Design the outer arm of a palletizing robot. X runs along it from the elbow's axis, Y along the pivots.

- Elbow, X 0: turns on two taper roller bearings 70 × 100 × 20 with 9 mm lip seals, between ears 230 mm apart.
- Wrist, X 1,300: the same bearings and seals, between ears 150 mm apart.
- Drive, X −600: a rod eye 72 mm wide and 110 mm across swings here on a pin with 60 mm journals. The pin's flange has four M6 screws on a 78 mm circle.

Payload and wrist weigh 255 kg. In work the rod pushes or pulls with up to 42 kN, at as little as 15° to the arm, which bends the arm at the elbow with 6.5 kN m. Three cables, 7 to 10 mm thick, run from elbow to wrist and must be replaceable. An M6 screw holds their clip under the elbow, at X −1, Y 15. The user's fittings need three M8 threads in the −Y side, two at X −110 and one at X 50. Every kilogram loads the shoulder drive. 200 a year; the arm is too long for our mills.

Low weight and a protected way for cables both point to a hollow box. I cast it in sand over cores, in A356 heat-treated to T6. A permanent mould wouldn't pay at 200 a year.

The walls are 10 mm. The box is deepest at the elbow, where the bending peaks, and tapers to about 130 mm at the wrist. Ahead of the elbow, the weakest place is the first window on top, 340 mm out, where the box is about 190 × 163 mm. The window takes 50 mm out of the top wall and leaves some 240,000 mm³, so 4.8 kN m gives 20 MPa. Stiffness, not strength, sets the section.

Seven oval windows, 96 × 50 mm, carry the core and let fingers in to the cables.

The elbow barrel is 220 mm wide and the wrist barrel 140, which leaves 5 mm to each ear. Bearing seats are bored 0.07 mm under size, to grip the cups. The tail ends in a fork with 5 mm either side of the rod's eye.

At 2.03 m the arm is too long for our mills, so a contract shop bores all this on a long-table boring mill, in light cuts. For the second side the arm sits on plugs in the finished seats, which keeps them in line.

The part in FreeCAD (millimetres):

```python
"""Upper arm."""

import math
import FreeCAD as App
import Part
from FreeCAD import Vector

UPPER_ARM = 1300
CRANK = 600
DRAFT = 1.5
BEAM_DRAFT = 2
STOCK = 4
LEAD = 1
CAST_EDGE = 1
PITCH = {3: 0.5, 4: 0.7, 5: 0.8, 6: 1, 8: 1.25, 10: 1.5, 12: 1.75, 16: 2, 20: 2.5}
TAP_DRILL = {3: 2.5, 4: 3.3, 5: 4.2, 6: 5, 8: 6.8, 10: 8.5, 12: 10.2, 16: 14, 20: 17.5}

CUP_FIT = 0.07
BIG_HOUSING, BIG_SEAT, BIG_SHOULDER = 100 - CUP_FIT, 31, 93  # taper roller bearing 32914
MID_JOURNAL = 60  # taper roller bearing 32010X
UPPER_ROWS = [(-595, -68, 68, -48, 48, 14), (-520, -72, 72, -32, 88, 16), (-400, -82, 82, 0, 152, 20), (-280, -90, 90, 14, 212, 22),
              (-170, -95, 95, 2, 244, 22), (-80, -97, 97, -42, 254, 22), (0, -98, 98, -60, 258, 22), (80, -98, 98, -28, 258, 22),
              (175, -97, 97, 56, 255, 22), (280, -96, 96, 76, 244, 22), (450, -92, 92, 52, 212, 22), (700, -85, 85, 10, 162, 22),
              (1000, -76, 76, -34, 108, 20), (1200, -68, 68, -60, 74, 18), (1295, -66, 66, -66, 66, 18)]
UPPER_WALL, UPPER_ROOM, UPPER_WINDOW = 10, (-420, 1215), (96, 50)
UPPER_TOP_WINDOWS, UPPER_LOW_WINDOWS, UPPER_SIDE_WINDOW = (340, 640, 930), (-190, 480, 810), (1080, 24)
ELBOW_BARREL, WRIST_BARREL, BARREL_R = 110, 70, 74  # half widths
UPPER_THREADS = ((-110, 70), (-110, 195), (50, 200))  # for the user's fittings
ELBOW_PAD, ELBOW_PAD_HALF, ELBOW_CLIP_AT = [(-10, -76, 8), (34, -76, 8), (34, -56, 8), (-10, -56, 8)], 30, (20, 15)  # carries the harness's clip
FORK_EAR, FORK_R = (41, 72), 55
TAIL_GAP = [(-690, -70, 20), (-470, -70, 20), (-500, 60, 30), (-560, 130, 20), (-690, 130, 20)]
FORK_BOLTS = (78, 4, 45)  # circle, count, start
FLANGE_THREAD = 20
CLIP_SCREW_X = 21


def tan(angle):
    return math.tan(math.radians(angle))


def polar(r, angle):
    return r * math.cos(math.radians(angle)), r * math.sin(math.radians(angle))


def ring(pitch_d, count, start=0.0):
    """The places of a bolt circle."""
    return [polar(pitch_d / 2, start + 360 * k / count) for k in range(count)]


def side(x, y, z, way):
    """A placement at that point that looks along +Y (way 1) or -Y (way -1)."""
    return App.Placement(Vector(x, y, z), App.Rotation(Vector(1, 0, 0), -90 * way))


def rounded(corners):
    """A face in XZ through corners (r, z) or (r, z, radius)."""
    points = [Vector(c[0], 0, c[1]) for c in corners]
    runs = []
    for k, corner in enumerate(corners):
        p = points[k]
        if len(corner) == 2:
            runs.append([p])
            continue
        radius = corner[2]
        a = (points[k - 1] - p).normalize()
        b = (points[(k + 1) % len(points)] - p).normalize()
        half = a.getAngle(b) / 2
        middle = (a + b).normalize()
        reach = radius / math.tan(half)
        runs.append([p + a * reach, p + middle * (radius / math.sin(half) - radius), p + b * reach])
    edges = []
    for run, following in zip(runs, runs[1:] + runs[:1]):
        if len(run) == 3:
            edges.append(Part.Arc(*run).toShape())
        edges.append(Part.makeLine(run[-1], following[0]))
    return Part.Face(Part.Wire(edges))


def turned(corners):
    """A solid of revolution about Z through corners (r, z) or (r, z, radius)."""
    return rounded(corners).revolve(Vector(0, 0, 0), Vector(0, 0, 1), 360)


def belt(circles, grow=0.0):
    """The outline in XY of a belt, anticlockwise, round circles (u, v, r)."""
    circles = [(u, v, r + grow) for u, v, r in circles]
    normals = []
    for (u, v, r), (u_next, v_next, r_next) in zip(circles, circles[1:] + circles[:1]):
        du, dv = u_next - u, v_next - v
        normals.append(math.degrees(math.atan2(dv, du) - math.acos((r - r_next) / math.hypot(du, dv))))

    def at(k, angle):
        u, v, r = circles[k]
        du, dv = polar(r, angle)
        return Vector(u + du, v + dv, 0)

    edges = []
    for k, after in enumerate(normals):
        before = normals[k - 1]
        sweep_angle = (after - before) % 360
        edges.append(Part.Arc(at(k, before), at(k, before + sweep_angle / 2), at(k, after)).toShape())
        edges.append(Part.makeLine(at(k, after), at((k + 1) % len(circles), after)))
    return Part.Wire(edges)


def slab(circles, y0, y1, edge=0.0):
    """A side outline (x, z, r) drawn from y0 to y1 with draft."""
    outlines = []
    for y, shrink in ((y0, 0), (y1, abs(y1 - y0) * tan(DRAFT))):
        outline = belt(circles, -shrink)
        outline.Placement = App.Placement(Vector(0, y, 0), App.Rotation(Vector(1, 0, 0), 90))
        outlines.append(outline)
    form = Part.makeLoft(outlines, True, True)
    if edge:
        end = max(form.Faces, key=lambda face: abs(face.CenterOfMass.y - y0))
        form = form.makeFillet(edge, end.Edges)
    return form


def barrel(x, z, r, y0, y1, edge=6):
    """A cast boss along Y, widest at the parting."""
    parting = (y0 + y1) / 2
    corners = [(0, y0), (r - abs(parting - y0) * tan(DRAFT), y0, edge), (r, parting),
               (r - abs(y1 - parting) * tan(DRAFT), y1, edge), (0, y1)]
    return turned(corners).transformed(side(x, 0, z, 1).toMatrix())


def eased(rows, step):
    """Rows at even steps, on curves that pass through the given rows and never overshoot them."""
    rates = [[(v - u) / (b[0] - a[0]) for u, v in zip(a, b)] for a, b in zip(rows, rows[1:])]
    slopes = [rates[0], *([2 * p * q / (p + q) if p * q > 0 else 0 for p, q in zip(a, b)] for a, b in zip(rates, rates[1:])), rates[-1]]
    count, out = round((rows[-1][0] - rows[0][0]) / step), []
    for i in range(count + 1):
        x = rows[0][0] + (rows[-1][0] - rows[0][0]) * i / count
        k = min(sum(r[0] <= x for r in rows), len(rows) - 1) - 1
        h = rows[k + 1][0] - rows[k][0]
        t = (x - rows[k][0]) / h
        out.append([(1 + 2 * t) * (1 - t) ** 2 * a + t * (1 - t) ** 2 * h * p + t * t * (3 - 2 * t) * b + t * t * (t - 1) * h * q
                    for a, b, p, q in zip(rows[k], rows[k + 1], slopes[k], slopes[k + 1])])
    return out


def beam_section(x, y0, y1, z0, z1, r, parting):
    """A box section with round corners, drafted both ways from the parting."""
    slope, lean, edges = tan(BEAM_DRAFT), math.radians(BEAM_DRAFT), []
    parting = min(max(parting, y0 + r + 2), y1 - r - 2)
    for y, z, sy, sz in ((y1, z1, 1, 1), (y1, z0, 1, -1), (y0, z0, -1, -1), (y0, z1, -1, 1)):
        centre = Vector(x, y - sy * r, z - sz * (slope * abs(y - sy * r - parting) + r / math.cos(lean)))
        arc = [centre + Vector(0, sy * math.sin(a), sz * math.cos(a)) * r for a in (lean, (lean + math.pi / 2) / 2, math.pi / 2)]
        run = [Vector(x, parting, z), *arc][::sy * sz]
        edges += [run[:2], run[1:]] if sy == sz else [run[:3], run[2:]]
    edges[2:2] = [[edges[1][-1], edges[2][0]]]
    edges[7:7] = [[edges[6][-1], edges[7][0]]]
    return Part.Wire([Part.makeLine(*p) if len(p) == 2 else Part.Arc(*p).toShape() for p in edges])


def beam(rows, parting=0.0, wall=0.0, span=None, step=45):
    """A cast beam along X through rows (x, y0, y1, z0, z1, corner radius); with a wall, the room inside it over that span."""
    rows = eased(rows, step)
    if wall:
        near = [(rows[max(k - 1, 0)], rows[min(k + 1, len(rows) - 1)]) for k in range(len(rows))]
        rows = [[r[0], *(r[i] + wall * math.hypot(1, (b[i] - a[i]) / (b[0] - a[0])) * (1 if i % 2 else -1) for i in range(1, 5)), max(r[5] - wall, 8)]
                for r, (a, b) in zip(rows, near) if span[0] <= r[0] <= span[1]]
    return Part.makeLoft([beam_section(*r, parting) for r in rows], True, False, False, 8)


def drilled(d, depth):
    """A through hole from z = 0 downward."""
    return turned([(0, 0), (d / 2, 0), (d / 2, -depth), (0, -depth)])


def tapped(d, depth):
    """A blind thread from z = 0 downward, with the tap drill's hole three pitches deeper."""
    core, floor = TAP_DRILL[d] / 2, -depth - 3 * PITCH[d]
    return turned([(0, 0), (d / 2, 0), (d / 2, -depth), (core, -depth), (core, floor), (0, floor - core / tan(70))])


def seat(d, depth, lead=LEAD):
    """A bore from z = 0 downward with a lead-in."""
    return turned([(0, 0), (d / 2 + lead, 0), (d / 2, -lead), (d / 2, -depth), (0, -depth)])


def faced(d, height=STOCK + 3):
    """What a cutter takes off above z = 0 to leave a round face."""
    return turned([(0, 0), (d / 2, 0), (d / 2, height), (0, height)])


def blend(form, shape, radius):
    """Adds a shape to a casting, with a fillet where they meet."""
    joined = form.fuse(shape)
    skin = shape.Shells[0]
    edges = []
    for edge in joined.Edges:
        if isinstance(edge.Curve, Part.BSplineCurve):
            middle = edge.valueAt((edge.FirstParameter + edge.LastParameter) / 2)
            if skin.distToShape(Part.Vertex(middle))[0] < 0.01:
                edges.append(edge)
    return joined.makeFillet(radius, edges)


def cut(form, plane, tool, places=((0, 0),)):
    """Takes the tool's shape out of the piece, at those places on the plane."""
    return form.cut([tool.transformed((plane * App.Placement(Vector(u, v, 0), App.Rotation())).toMatrix()) for u, v in places])


WAYS = (-1, 1)
CLIP_SCREW = [(CLIP_SCREW_X, 0)]
ELBOW_CLIP = App.Placement(Vector(*ELBOW_CLIP_AT, ELBOW_PAD[0][1] - ELBOW_PAD[0][2] + ELBOW_CLIP_AT[1] * tan(DRAFT)),
                           App.Rotation(Vector(1, 0, 0), DRAFT) * App.Rotation(Vector(0, 1, 0), 180))


def both_sides(circles, half, edge=0.0):
    """A side outline drawn both ways from y = 0."""
    return slab(circles, 0, half, edge).fuse(slab(circles, 0, -half, edge))


def slot(u, v, size):
    """The two end circles of an oval."""
    reach = (size[0] - size[1]) / 2
    return [(u - reach, v, size[1] / 2), (u + reach, v, size[1] / 2)]


def window(x, y, size, z0, z1):
    """The sand that forms an oval window along Z."""
    face = Part.Face(belt(slot(x, y, size)))
    return face.translated(Vector(0, 0, z0)).extrude(Vector(0, 0, z1 - z0))


def row_at(rows, x):
    return min(eased(rows, 5), key=lambda r: abs(r[0] - x))


def machine_eye(form, x, z, y, way, face, bore, depth):
    """Faces one end of a boss and bores it."""
    form = cut(form, side(x, y, z, way), faced(face))
    return cut(form, side(x, y, z, way), seat(bore, depth))


def fork_boss(x):
    return barrel(x, 0, FORK_R + 1, -FORK_EAR[1] - STOCK, FORK_EAR[1] + STOCK, edge=4)


def machine_fork(form, x):
    for way in WAYS:
        form = machine_eye(form, x, 0, way * FORK_EAR[1], way, 2 * FORK_R + 10, MID_JOURNAL, 36)
    return cut(form, side(x, FORK_EAR[1], 0, 1), tapped(6, FLANGE_THREAD), ring(*FORK_BOLTS))


def upper_arm_form():
    form = beam(UPPER_ROWS)
    form = blend(form, barrel(0, 0, BARREL_R + 4, -ELBOW_BARREL - STOCK, ELBOW_BARREL + STOCK, edge=4), 8)
    form = form.fuse(fork_boss(-CRANK))
    form = form.fuse(both_sides(ELBOW_PAD, ELBOW_PAD_HALF, 3))
    return form.fuse(barrel(UPPER_ARM, 0, BARREL_R, -WRIST_BARREL - STOCK, WRIST_BARREL + STOCK, edge=4))


def upper_arm_room():
    form = beam(UPPER_ROWS, 0, UPPER_WALL, UPPER_ROOM)
    # the barrel's seam is turned down, clear of the room
    elbow = barrel(0, 0, BARREL_R - 10, -ELBOW_BARREL, ELBOW_BARREL)
    form = form.cut(elbow.rotated(Vector(0, 0, 0), Vector(0, 1, 0), 90))
    for x in UPPER_TOP_WINDOWS:
        top = row_at(UPPER_ROWS, x)[4]
        form = form.fuse(window(x, 0, UPPER_WINDOW, top - 45, top + 70))
    for x in UPPER_LOW_WINDOWS:
        low = row_at(UPPER_ROWS, x)[3]
        form = form.fuse(window(x, 0, UPPER_WINDOW, low - 70, low + 45))
    return form.fuse(slab(slot(*UPPER_SIDE_WINDOW, UPPER_WINDOW), 40, 40 + 90))


def upper_threads():
    return [side(x, row_at(UPPER_ROWS, x)[1] - 1, z, -1) for x, z in UPPER_THREADS]


def fork_rims(form):
    """The outlines of the fork's machined faces."""
    return [edge for face in form.Faces
            if isinstance(face.Surface, Part.Plane)
            and abs(abs(face.CenterOfMass.y) - FORK_EAR[1]) < 0.01
            and abs(face.normalAt(0, 0).y) > 0.999
            for edge in face.OuterWire.Edges]


arm = upper_arm_form()
arm = arm.cut(upper_arm_room())
arm = arm.cut(both_sides(TAIL_GAP, FORK_EAR[0], 8))
arm = machine_fork(arm, -CRANK)
for x, half in ((0, ELBOW_BARREL), (UPPER_ARM, WRIST_BARREL)):
    for way in WAYS:
        arm = machine_eye(arm, x, 0, way * half, way, 2 * BARREL_R + 14, BIG_HOUSING, BIG_SEAT)
    arm = cut(arm, side(x, half, 0, 1), drilled(BIG_SHOULDER, 2 * half))
arm = cut(arm, ELBOW_CLIP, tapped(6, 12), CLIP_SCREW)
for plane in upper_threads():
    arm = cut(arm, plane, drilled(8, UPPER_WALL + 4))
arm = arm.makeChamfer(CAST_EDGE, fork_rims(arm))

result = arm
Part.show(result)
```
